Design the insulating body of a 7 kV AC plug. Lengths are from the rim of the supply's socket, inward positive.

The socket takes an 11 mm plug and has its contact face at 65. A brass ferrule, 7.9 mm across and 9 mm long, sits in the body's tip and carries a spring that stands 20 mm beyond the tip and should be squeezed 3 to 5 mm. An M2.5 screw, 4 mm behind the tip, clamps the conductor and stands 1.5 mm out of the ferrule.

A loose nut, 18 mm long, M16 x 1.5 inside with a 9.4 mm hole in its 2 mm back wall, presses the body against the rim. Behind it, a copper ring with a 9.0 mm bore, 7 mm long, is squeezed to grip the cable.

The cable has a 7 mm jacket over a screen and a 4.5 mm insulated core. Keep at least 35 mm along the core between screen and ferrule. Loads are 60 N on the cable and 50 N sideways at the tip while the nut is held. 3,000 a year, indoors.

Insulation length and the side knock settle this part. The tip stands 49 mm inside the rim, so the 20 mm spring meets the contact with 4 mm of squeeze. At the shoulder, 50 N x 49 mm on an 11 mm stem with a 7.1 mm bore gives 23 MPa. PA6 carries that; PTFE would yield. The shape is round throughout, so it is turned, then cross drilled.

A flange, 13.6 mm across and 3 mm thick, passes inside the nut's thread and takes its push.

The tail is 9 mm across, with a 7.1 mm bore for the jacket. Its wall of just under 1 mm is thin enough for the ring to close it on the cable. The bore is 15 mm deep and the jacket fills 11 mm; silicone covers the screen's cut end in the rest. From the screen's end to the ferrule is 42 mm of core, most of it in a 4.8 mm bore.

The ferrule sits in an 8 mm counterbore, 9 mm deep. A 2.9 mm cross hole admits the clamping screw, which also pins the ferrule.

The part in CadQuery (millimetres):

```python
"""Plug stem. z = 0 is the nut's mouth, 13 mm inside the socket's rim; +z points inward."""

import cadquery as cq

EDGE_R = 0.4
PLAY = 0.2
BOND = 0.05
CABLE_D = 7
CORE_HOLE = 4.8
NUT_LENGTH = 18
NUT_END = 2
STEM_D, STEM_REACH = 11, 36
FLANGE_D, FLANGE_T, TAIL_D, TAIL_LENGTH = 13.6, 3, 9, 10
JACKET_BORE_DEPTH = 15
FERRULE_D = 8
FERRULE_LENGTH = 9
SET_SCREW_D = 2.5
SET_SCREW_BACK = 4
FLANGE_AT = NUT_END - NUT_LENGTH
TAIL_END = FLANGE_AT - TAIL_LENGTH

stem = (
    cq.Workplane("XY", origin=(0, 0, TAIL_END))
    .circle(TAIL_D / 2)
    .extrude(TAIL_LENGTH)
    .faces(">Z")
    .workplane()
    .circle(FLANGE_D / 2)
    .extrude(FLANGE_T)
    .faces(">Z")
    .workplane()
    .circle(STEM_D / 2)
    .extrude(STEM_REACH - FLANGE_AT - FLANGE_T)
    .faces("<Z or >Z")
    .edges()
    .chamfer(EDGE_R)
)
stem = (
    stem.faces(">Z")
    .workplane()
    .cboreHole(CORE_HOLE, FERRULE_D, FERRULE_LENGTH)
    .faces("<Z")
    .workplane()
    .hole(CABLE_D + 2 * BOND, JACKET_BORE_DEPTH)
)
set_screw = (
    cq.Workplane("YZ", origin=(0, 0, STEM_REACH - SET_SCREW_BACK))
    .circle((SET_SCREW_D + 2 * PLAY) / 2)
    .extrude(STEM_D)
)

result = stem.cut(set_screw)
```
